This part ties two drive blocks together under a syringe pump's deck and carries the motor. Origin: mid-width, below the drive screw's axis, at the deck's underside; x right, y back, z up, in mm.

M4 screws go up into the blocks at (-103.5/-90.5, ±38) and (74.5/103.5, ±28.5). Guides, 8 mm, pass at (74.5, ±39) inside 11.6 mm springs that press up with 16 N each.

The NEMA 17 motor has its face at x 75 and its axis at y 0, z -27.2. Its belt rises at x 84 to 91; lowering the motor 1 mm tightens it. A sensor hangs at (11/30, -13), an earth stud M4 at (52, -38).

A push of 129 N, 26.5 mm above the screw, tips the blocks. Keep within x ±112 and y 47; a mains inlet fills x -95 to -67 at the rear, below z -9. 1,200 a year.

The blocks must not tip towards or away from each other under 129 x 26.5 = 3,400 N mm, and the motor must keep its distance from the screw. One bent sheet does both. I laser-cut it from 2 mm galvanised steel, which needs no tooling.

Flat, the sheet would be soft. Its front and rear edges are therefore bent down to ribs 12 mm high, which make the middle over twenty times as stiff: about 1,600 mm⁴ against 60. The rear rib runs only from x -60 to 64, between the mains inlet and the rear spring.

The motor flange is bent down from the same sheet, 44 mm wide. Its pilot and screw holes are upright slots with 2 mm of travel, 1 mm each way, so the motor can be drawn down to tighten the belt. Beyond the flange the sheet is open to its right edge, 48 mm wide, and there the belt rises.

CAD program (build123d, mm):

```python
"""Deck plate, drawn where it sits in the pump: the brief's origin is at (0, 118, 63.5) here, with the same directions."""

from build123d import *

DECK = 66
WALL = 2.5
AXIS_Y = 118
AXIS_H = 11
AXIS_Z = DECK + AXIS_H
END_X = -110.5
HOLDER_L = 51
HOLDER_X = -END_X - HOLDER_L
BUSH_D = 8
END_SCREWS = [(x, y) for x in (7, 20) for y in (-38, 38)]
HOLDER_SCREWS = [(x, y) for x in (15, 44) for y in (-28.5, 28.5)]
CLAMP_X = 15
POST_Y = 39
DECK_SHEET = 2
UNDER = DECK - WALL - DECK_SHEET
DECK_LEFT, DECK_RIGHT, DECK_FRONT, DECK_BACK, TAB_X, TAB_W, TAB_LOW = -109, 110, 70, 164, 75, 44, 14
RIB_H, REAR_RIB = 12, (-60, 64)  # the deck plate's edges are bent down; the rear one between inlet and clamp spring
REAR_RIB_Y = DECK_BACK - 2 * DECK_SHEET
CENTRES = 40.7
MOTOR_Z = AXIS_Z - CENTRES
MOTOR_HOLES = 31
PILOT_D = 22
TENSION = 2
DISC_X = 20
DISC_T = 1
SENSOR = (DISC_X + DISC_T / 2, AXIS_Y - 13)
SENSOR_EARS = [(-9.5, 0), (9.5, 0)]
SENSOR_SCREWS = [(SENSOR[0] + x, SENSOR[1]) for x, _ in SENSOR_EARS]
DECK_STUD = (52, 80)
CUT = Mode.SUBTRACT


def flange(root, t, height, length):
    """A square bend of radius t and its leg. root lies on the inner face where the bend starts, x outward and y up the leg."""
    with BuildPart() as p:
        with BuildSketch(root):
            with BuildLine():
                RadiusArc((0, -t), (2 * t, t), -2 * t)
                Polyline((2 * t, t), (2 * t, height - t), (t, height - t), (t, t))
                RadiusArc((t, t), (0, 0), t)
                Line((0, 0), (0, -t))
            make_face()
        extrude(amount=length / 2, both=True)
    return p.part


def on_deck(x0, points):
    return [(x0 + x, AXIS_Y + y) for x, y in points]


DECK_SCREWS = on_deck(END_X, END_SCREWS) + on_deck(HOLDER_X, HOLDER_SCREWS)
POSTS = [(CLAMP_X, -POST_Y), (CLAMP_X, POST_Y)]


def deck_plate_flat():
    """The web, up to where the three bends start."""
    t, (left, right) = DECK_SHEET, REAR_RIB
    with BuildSketch() as s:
        Polygon((DECK_LEFT, DECK_FRONT), (DECK_RIGHT, DECK_FRONT), (DECK_RIGHT, DECK_BACK), (DECK_LEFT, DECK_BACK), align=None)
        fillet(s.vertices().group_by(Axis.Y)[-1], 3)
        with Locations((TAB_X - 2 * t, AXIS_Y)):
            Rectangle(DECK_RIGHT, TAB_W + 2 * t, align=(Align.MIN, Align.CENTER), mode=CUT)
            Rectangle(t, TAB_W, align=(Align.MIN, Align.CENTER))
        with Locations(((left + right) / 2, REAR_RIB_Y - t)):
            Rectangle(right - left + 2 * t, RIB_H, align=(Align.CENTER, Align.MIN), mode=CUT)
            Rectangle(right - left, t, align=(Align.CENTER, Align.MIN))
        for d, places in ((4.5, DECK_SCREWS), (BUSH_D + 0.4, on_deck(HOLDER_X, POSTS)), (4, [DECK_STUD]), (4.2, SENSOR_SCREWS)):
            with Locations(places):
                Circle(d / 2, mode=CUT)
    return s.sketch


def motor_slots():
    """Slots that let the motor down to tension the belt, about the motor's axis."""
    with BuildSketch() as s:
        SlotCenterToCenter(TENSION, PILOT_D + 0.5, rotation=90)
        with GridLocations(MOTOR_HOLES, MOTOR_HOLES, 2, 2):
            SlotCenterToCenter(TENSION, 3.4, rotation=90)
    return s.sketch


t = DECK_SHEET
with BuildPart() as p:
    with BuildSketch(Plane.XY.offset(UNDER)):
        add(deck_plate_flat())
    extrude(amount=t)
    add(flange(Plane((TAB_X - t, AXIS_Y, UNDER), (1, 0, 0), (0, 1, 0)), t, UNDER + t - TAB_LOW, TAB_W))
    add(flange(Plane(((DECK_LEFT + DECK_RIGHT) / 2, DECK_FRONT, UNDER), (0, -1, 0), (1, 0, 0)), t, RIB_H, DECK_RIGHT - DECK_LEFT))
    add(flange(Plane((sum(REAR_RIB) / 2, REAR_RIB_Y, UNDER), (0, 1, 0), (-1, 0, 0)), t, RIB_H, REAR_RIB[1] - REAR_RIB[0]))
    with BuildSketch(Plane.YZ.offset(TAB_X)):
        with Locations((AXIS_Y, MOTOR_Z)):
            add(motor_slots())
    extrude(amount=t, mode=CUT)

result = p.part
```
